Behind the shelves of a picking cart stands a mast with the controls, whose wires run inside it. It fills the 1,183 mm between a foot plate and a top plate, each with four countersunk M6 holes at 104 x 44 mm. Heights count from the foot plate; left and right are as seen from the cart's front. The rear face takes a stop button at 1,161 mm (22.3 mm hole, 47 mm deep behind the face) and, 26 mm right of the middle, a reader's holster with M4 screws at 919 and 957 mm. The right side takes push buttons with 19 and 22 mm threads at 1,122 and 1,072 mm. On the left an M5 screw holds a cord clip at 1,165 mm, 6 mm ahead of the middle. People may push the top with 100 N. It is used indoors, 300 a year.

At 355 m a year an extruded tube pays for its die, and the section can include all the fastening. I choose 6063, 120 x 60 mm, with 2 mm walls and 14 mm corners.

The stop button sets the depth: 47 mm of it stand inside, and 11 mm remain to the far wall for wires.

Each corner holds a screw port with a 5 mm bore, tapped M6 and 17 mm deep at both ends. The two plates screw straight on, without welding.

A 2 mm wall is too thin for a good thread. Where holster and clip sit, a bead 9 mm wide runs the full length and makes the wall 5 mm thick for the M4 and M5 threads. The push-button holes have 0.2 mm of play on their threads.

A push of 100 N at the top gives 118 N m at the foot. With about 17,000 mm3 of section modulus that is some 7 MPa.

The part in FreeCAD (millimetres):

```python
"""Mast."""

import math
import FreeCAD as App
import Part
from FreeCAD import Vector

SIDES = (1, -1)  # +x first
PITCH = {3: 0.5, 4: 0.7, 5: 0.8, 6: 1, 8: 1.25, 12: 1.75}  # ISO coarse threads


def corners(across, along, at=(0, 0)):
    return [(at[0] + i * across / 2, at[1] + j * along / 2) for j in (-1, 1) for i in SIDES]


BUTTON_THREAD = 19
RELEASE_THREAD = 22
BARREL_PLAY = 0.2
PLATE_Z = 22
PLATE_T = 6
PLATE_TOP = PLATE_Z + PLATE_T
LOWER_PILLAR = 160
UPPER_PILLAR = 70
MID_Z = PLATE_TOP + LOWER_PILLAR
MID_T = 4
MID_TOP = MID_Z + MID_T
DECK_Z = MID_TOP + UPPER_PILLAR
DECK_T = 5
DECK_TOP = DECK_Z + DECK_T
MAST_W, MAST_D, MAST_R, MAST_WALL, MAST_Y = 120, 60, 14, 2, 447
FOOT_T = 6
MAST_Z = DECK_TOP + FOOT_T
MAST_TOP = 1456
PORTS, PORT_D = corners(104, 44), 10  # screw ports in the corners
PORT_FILLET = 1.5
BEAD_W, BEAD_T = 9, 5  # the wall is this thick where it is tapped
STOP_Z, STOP_HOLE = 1434, 22.3
RESET_Z, RELEASE_Z = 1395, 1345  # reset and brake release buttons, in the +x side
MAST_BUTTONS = [(RESET_Z, BUTTON_THREAD), (RELEASE_Z, RELEASE_THREAD)]
HOLSTER_AT = (26, 1240)
HOLSTER_BOLTS = [(0, -10), (0, -48)]
CLIP_AT = (452, 1438)  # a P-clip on the -x side takes the pull off the plug of the coiled cord
P_CLIP_HX = 11.0  # from the bundle's axis to the screw


def holes(places, d, depth, direction=Vector(0, 0, 1)):
    return [Part.makeCylinder(d / 2, depth, Vector(*place), direction) for place in places]


MAST_L, PORT_THREAD = MAST_TOP - MAST_Z, 17
HOLSTER_SCREWS = [(HOLSTER_AT[0] + x, HOLSTER_AT[1] + z) for x, z in HOLSTER_BOLTS]
CLIP_SCREW = (CLIP_AT[0] - P_CLIP_HX, CLIP_AT[1])


def rounded_bar(w, d, r, x=0, y=0):
    """A bar as long as the mast, centred on x, y, with its long edges rounded."""
    bar = Part.makeBox(w, d, MAST_L, Vector(x - w / 2, y - d / 2, 0))
    return bar.makeFillet(r, [e for e in bar.Edges if e.BoundBox.ZLength > MAST_L / 2])


def polar(centre, radius, angle):
    return centre + Vector(radius * math.cos(angle), radius * math.sin(angle), 0)


def mast_cavity():
    """The hollow of the tube, which runs around the screw ports."""
    w, d, r = MAST_W / 2 - MAST_WALL, MAST_D / 2 - MAST_WALL, MAST_R - MAST_WALL
    centre = Vector(w - r, d - r, 0)
    port = Vector(*max(PORTS), 0)
    port_r = PORT_D / 2
    gap = port - centre
    diagonal = math.atan2(gap.y, gap.x)

    # the fillets touch both the corner of the wall and the port
    reach, spread = r - PORT_FILLET, port_r + PORT_FILLET
    turn = math.acos((reach**2 + gap.Length**2 - spread**2) / (2 * reach * gap.Length))
    flanks, ends = [], []
    for flat, angle in ((0, diagonal - turn), (math.pi / 2, diagonal + turn)):
        middle = polar(centre, reach, angle)
        on_wall = polar(centre, r, angle)
        on_port = port + (middle - port) * (port_r / spread)
        bisector = (on_wall - middle) + (on_port - middle)
        on_fillet = middle + bisector * (PORT_FILLET / bisector.Length)
        flanks.append([
            (polar(centre, r, flat), polar(centre, r, (flat + angle) / 2), on_wall),
            (on_wall, on_fillet, on_port),
        ])
        ends.append(on_port)
    around_port = (ends[0], polar(port, port_r, diagonal + math.pi), ends[1])
    arcs = flanks[0] + [around_port] + flanks[1][::-1]

    # counterclockwise, each corner followed by the straight wall after it
    edges = []
    for i, j in ((1, 1), (-1, 1), (-1, -1), (1, -1)):
        for arc in arcs if i == j else arcs[::-1]:
            edges.append(Part.Arc(*[Vector(i * p.x, j * p.y, 0) for p in arc]).toShape())
        if i == j:
            start, end = Vector(i * centre.x, j * d, 0), Vector(-i * centre.x, j * d, 0)
        else:
            start, end = Vector(i * w, j * centre.y, 0), Vector(i * w, -j * centre.y, 0)
        edges.append(Part.LineSegment(start, end).toShape())
    return Part.Face(Part.Wire(edges)).extrude(Vector(0, 0, MAST_L))


def mast_tube(port):
    """A rounded tube with a screw port of this bore in each corner."""
    beads = [
        rounded_bar(BEAD_W, BEAD_T, 1, HOLSTER_AT[0], (MAST_D - BEAD_T) / 2),
        rounded_bar(BEAD_T, BEAD_W, 1, (BEAD_T - MAST_W) / 2, CLIP_SCREW[0] - MAST_Y),
    ]
    cavity = mast_cavity()
    for bead in beads:
        cavity = cavity.cut(bead)
    tube = rounded_bar(MAST_W, MAST_D, MAST_R).cut(cavity)
    return tube.cut(holes([(x, y, 0) for x, y in PORTS], port, MAST_L))


mast = mast_tube(6 - PITCH[6])

cuts = []
for z in (0, MAST_L - PORT_THREAD):
    cuts += holes([(x, y, z) for x, y in PORTS], 6, PORT_THREAD)

back = Vector(0, -1, 0)
cuts += holes([(0, MAST_D / 2, STOP_Z - MAST_Z)], STOP_HOLE, BEAD_T, back)
cuts += holes([(x, MAST_D / 2, z - MAST_Z) for x, z in HOLSTER_SCREWS], 4, BEAD_T, back)

cuts += holes([(-MAST_W / 2, CLIP_SCREW[0] - MAST_Y, CLIP_SCREW[1] - MAST_Z)], 5, BEAD_T, Vector(1, 0, 0))

for z, d in MAST_BUTTONS:
    cuts += holes([(MAST_W / 2, 0, z - MAST_Z)], d + BARREL_PLAY, MAST_WALL, Vector(-1, 0, 0))

result = mast.cut(cuts).removeSplitter()
Part.show(result)
```
